A suction gripper has to see whether a carton is under it. A photocell does that, and this part hangs it from the gripper's plate.

- Measured down from the plate's underside, the cups' lips are at 203 mm. The photocell's foot should be between 130 and 160 mm.
- The photocell stands on a 40 x 40 mm foot with one M8 hole, and is 22 mm high in all.
- The plate is aluminium, 12 thick, and can be drilled. The robot's flange lies flat on its top and covers the part's axis, so no screw head may stand proud there.
- A beam runs past on one side, its face 23 mm from the part's axis.
- The cups' brackets are screwed under the beam, 80 to 88 mm below the plate, and can slide along it. For cartons 400 wide and less they are turned inward, and the edge of the middle one is then 14 mm from the part's axis, measured along the beam.
- The photocell weighs 70 g. The gripper accelerates at up to 7 m/s².
- 200 a year.

The load is tiny, so the cheapest straight piece wins. Slotted aluminium profile, 40 mm square, has a hole down its core ready to tap, but it would run 6 mm into the middle cup's bracket when that is turned inward. So I take plain aluminium bar, 20 mm square, saw off 140 mm, and drill and tap it M8, 20 deep, at both ends. One screw through the plate holds it up, its head sunk 8.5 deep to clear the flange, and one holds the photocell's foot, which stands out 10 mm on every side.

At 140 mm the photocell ends 162 below the plate, 41 mm above the cups' lips. The carton can't strike it when the bellows close.

The bar passes the neighbouring beam with 13 mm to spare, and the middle cup's bracket, turned inward, with 4 mm, so that bracket needn't be slid for narrow cartons. The photocell's foot is wider, but hangs 52 mm below the brackets. The middle cup, 70 mm across, then reaches 3 mm past the post's axis, so the photocell is screwed on with its eye, 15 mm off the axis, on the side away from that cup. The bar has no slots: another sensor would need a hole drilled.

The part in FreeCAD (millimetres):

```python
"""Sensor post. Drawn lying along x, its middle at the origin; it hangs upright under the plate, either end up."""

import FreeCAD as App
import Part
from FreeCAD import Vector

BAR = 20  # square; passes the middle cup's bracket, 14 from the axis when turned inward
TAP_DRILL = 6.8  # M8
SENSOR_POST = 140


def facing(origin, normal):
    """A place at origin whose z points along normal."""
    return App.Placement(origin, App.Rotation(Vector(0, 0, 1), normal))


def drill(part, spots, d, depth):
    """Holes in the part, each down the z of its spot."""
    for spot in spots:
        hole = Part.makeCylinder(d / 2, depth, Vector(0, 0, -depth))
        part = part.cut(hole.transformed(spot.toMatrix()))
    return part


def make_sensor_post():
    ends = [facing(Vector(i * SENSOR_POST / 2, 0, 0), Vector(i, 0, 0)) for i in (-1, 1)]
    part = Part.makeBox(SENSOR_POST, BAR, BAR, Vector(-SENSOR_POST / 2, -BAR / 2, -BAR / 2))
    part = drill(part, ends, TAP_DRILL, 24)
    part = drill(part, ends, 8, 20)
    return part.removeSplitter()


result = make_sensor_post()
Part.show(result)
```
